A wafer robot bends its elbow by a belt round a wheel at the shoulder, which stays still while the link about it swings, and must make a 25-tooth elbow wheel turn twice as far as the link. From the 38 mm face of the shaft's head on which the wheel stands, with six M3 threads on a 31 mm circle and a 20 mm spigot 6 mm high, the belt, of 5 mm round-tooth pitch and 15 mm width, is centred 9 mm up, and the elbow wheel guides its upper edge; the link's housing leaves 87 mm across and 23 mm of height, and two 3 mm air hoses come up through the hollow shaft and cross over the wheel. The belt pulls with up to 302 N, the room is a cleanroom at 22 °C, and the yearly need is 20.

Twice the angle from 25 teeth takes 50. The wheel is turned from 6061, its teeth are cut on the mill, and it is hard-anodised for wear.

The toothed rim is 16 mm high for the 15 mm belt. Under it lies a flange, 1 mm thick and 82 mm across, just wider than the belt's back at 81.9 mm, so the belt can't slip down. There is none on top: the elbow wheel guards that edge, and the belt can be slid on from above. At 17 mm in all, the wheel leaves 6 mm below the lid for the hoses. The bore's upper edge has a 1.5 mm chamfer, as they bend over it.

The 20 mm bore centres the wheel on the spigot. Six M3 screws hold it against 302 x 0.0398 = 12 N m, or 129 N each. Their heads are sunk 10 mm, clear of the hoses, with 7 mm of metal under them.

The model, in CadQuery:

```python
"""Shoulder pulley; z = 0 is the flange's upper face, 1 mm above the face of the shaft's head."""

import math
import cadquery as cq

SHAFT_BEARING = (20, 32, 7)
SHOULDER_TEETH = 50
UPPER_PITCH = 5
UPPER_BELT_W = 15
UPPER_PULLEY_W = UPPER_BELT_W + 1
SHOULDER_FLANGE_D = 82
SHOULDER_LUG = 6
CLEAR = {2: 2.4, 2.5: 2.9, 3: 3.4, 4: 4.5, 5: 5.5, 6: 6.6, 8: 9}
COUNTERBORE = {3: 6.5, 4: 8, 5: 9.5, 6: 11, 8: 15}
HTD = {3: (0.38, 0.8, 2), 5: (0.57, 1.17, 3.2)}  # by pitch: land under the pitch line, back over it, groove diameter
GROOVE_SUNK = {3: 0.25, 5: 0.55}  # by pitch: the groove's centre under the tips


def pitch_d(teeth, pitch):
    return teeth * pitch / math.pi


def toothed(teeth, pitch, width):
    """The rim of an HTD pulley."""
    land, _, groove = HTD[pitch]
    tip = pitch_d(teeth, pitch) / 2 - land
    return (
        cq.Workplane("XY")
        .circle(tip)
        .extrude(width)
        .polarArray(tip - GROOVE_SUNK[pitch], 0, 360, teeth)
        .circle(groove / 2)
        .cutBlind(width)
    )


flange = cq.Workplane("XY").circle(SHOULDER_FLANGE_D / 2).extrude(-1)

pulley = (
    toothed(SHOULDER_TEETH, UPPER_PITCH, UPPER_PULLEY_W)
    .union(flange)
    .faces(">Z")
    .workplane(origin=(0, 0, UPPER_PULLEY_W))
    .hole(SHAFT_BEARING[0])
)
pulley = pulley.faces("<Z").edges(cq.selectors.RadiusNthSelector(0)).chamfer(0.8)
pulley = (
    pulley.faces(">Z")
    .edges(cq.selectors.NearestToPointSelector((0, 0, UPPER_PULLEY_W)))
    .chamfer(1.5)
)
pulley = (
    pulley.faces(">Z")
    .workplane(origin=(0, 0, UPPER_PULLEY_W))
    .polarArray(31 / 2, 0, 360, 6)
    .cboreHole(CLEAR[3], COUNTERBORE[3], UPPER_PULLEY_W - SHOULDER_LUG)
)

result = pulley
```
